The top of a warehouse robot needs a load surface for totes. Datum: x from the middle, y forward from the axle.
- Load: 1000 N, sliding totes.
- Level supports across the robot at y = −293.5, −35.5 and 222.5.
- M5 threads at (±227.5; −260, −65 and 130), (±252.5, −318.5), (±190, 247.5) and (±136, −374); M6 threads at (±72, 336).
- A mast 105 mm wide rises from y = 290 forward. The surface must come off with the mast standing.
- The covers below end at x = ±300 and y = −415, with 90 mm corners. Ahead of y = 186 they end at x = ±290, and a 45° cut runs from (±290, 275) to (±150, 415).
- No screw may catch a tote behind the mast.
- 200 a year, indoors.

Sag decides the thickness. With 1000 N on a line midway between supports 258 mm apart, a 4 mm aluminium plate 540 mm wide sags 1.8 mm at 45 MPa. At 2 mm it would sag 14 mm. Four millimetres also take the whole countersunk head of an M5, 3.1 mm deep, so totes slide over the screws. The two M6 screws beside the mast have plain holes, as no tote gets there.

The plate is 5052, laser cut and countersunk. Its outline stays 10 mm inside the nose covers and 30 mm inside the sides and rear, with 60 mm rear corners. A slot 107 mm wide, open to the front, clears the mast by 1 mm a side, so the deck slides out backwards. The upper edge is broken, and the plate is powder coated.

The part in build123d (millimetres):

```python
"""Deck. z counts up from the floor, so the underside lies at 341."""

import math
from build123d import *

FLANK_END = 185
NOSE = 415
SHELL_TOP = 341
GAP = 1
DECK_T, DECK_HALF, DECK_REAR, DECK_R, DECK_INSET = 4, 270, -385, 60, 10
DECK_TOP = SHELL_TOP + DECK_T
RIM_THREADS = [(s * 136, DECK_REAR + 11) for s in (1, -1)]  # two screws tie the deck's rear edge to the rim
NOSE_HALF, NOSE_CUT, NOSE_SIDE_R, NOSE_FRONT_R = 290, 140, 40, 60
TUBE = 25
RAIL_X = 252.5
CROSS_Y = (-293.5, -35.5, 222.5)
TAB_Y = (-260, -65, 130)
NOSE_TAB_X = 190
FLANK_TABS = [(s * (RAIL_X - TUBE), y) for s in (1, -1) for y in TAB_Y]
RIM_TABS = [(s * RAIL_X, CROSS_Y[0] - TUBE) for s in (1, -1)]
NOSE_TABS = [(s * NOSE_TAB_X, CROSS_Y[2] + TUBE) for s in (1, -1)]
MAST_W = 105
MAST_REAR = 290
FOOT_BOLT_X = 72
FOOT_SCREW_Y = 336
CLEAR = {3: 3.4, 4: 4.5, 5: 5.5, 6: 6.6, 8: 9}
DOWN = (Align.CENTER, Align.CENTER, Align.MAX)
CUT = Mode.SUBTRACT


def both_sides(half):
    """The right half of an outline, and its mirror image."""
    return [*half, *[(-p[0], *p[1:]) for p in reversed(half)]]


def outline(corners):
    """A polygon; a corner (x, y, r) is rounded."""
    with BuildSketch() as sketch:
        turn = sum(a[0] * b[1] - a[1] * b[0] for a, b in zip(corners, [*corners[1:], corners[0]]))
        Polygon(*[c[:2] for c in corners][::1 if turn > 0 else -1], align=None)
        for x, y, r in (c for c in corners if len(c) == 3 and c[2]):
            fillet(sketch.vertices().sort_by_distance((x, y, 0))[0], r)
    return sketch.sketch


def beside(path, by):
    """The path moved to its left; its radii keep their centres."""
    ways = [(Vector(b[:2]) - Vector(a[:2])).normalized() for a, b in zip(path, path[1:])]
    moved = []
    for corner, a, b in zip(path, [ways[0], *ways], [*ways, ways[-1]]):
        p = Vector(corner[:2]) + Vector(-a.Y - b.Y, a.X + b.X) * (by / (1 + a.dot(b)))
        moved.append((p.X, p.Y, *[r - by * math.copysign(1, a.cross(b).Z) for r in corner[2:]]))
    return moved


def face_up(z):
    return Plane.XY.offset(z)


def holes(plane, points, d, depth):
    with Locations(plane), Locations(*points):
        Cylinder(d / 2, depth, align=DOWN, mode=CUT)


def countersunk(plane, points, d, depth):
    """For ISO 10642 heads."""
    holes(plane, points, CLEAR[d], depth)
    with Locations(plane), Locations(*points):
        Cone(d / 2, 1.12 * d, 0.62 * d, align=DOWN, mode=CUT)


NOSE_PATH = [(NOSE_HALF, FLANK_END + GAP), (NOSE_HALF, NOSE - NOSE_CUT, NOSE_SIDE_R), (NOSE_HALF - NOSE_CUT, NOSE, NOSE_FRONT_R)]
MAST_SCREWS = [(s * FOOT_BOLT_X, FOOT_SCREW_Y) for s in (1, -1)]
DECK_SCREWS = FLANK_TABS + RIM_TABS + NOSE_TABS + RIM_THREADS

nose, notch = beside(both_sides(NOSE_PATH), DECK_INSET), MAST_W / 2 + GAP
with BuildPart() as deck:
    extrude(face_up(SHELL_TOP) * outline(both_sides([(DECK_HALF, DECK_REAR, DECK_R), (DECK_HALF, FLANK_END - 6, 10), (nose[0][0], FLANK_END + 6, 10), nose[1], nose[2],
                                                     (notch, nose[2][1], 5), (notch, MAST_REAR - GAP, 1)])), DECK_T)
    countersunk(face_up(DECK_TOP), DECK_SCREWS, 5, DECK_T)
    holes(face_up(DECK_TOP), MAST_SCREWS, CLEAR[6], DECK_T)

result = deck.part
```
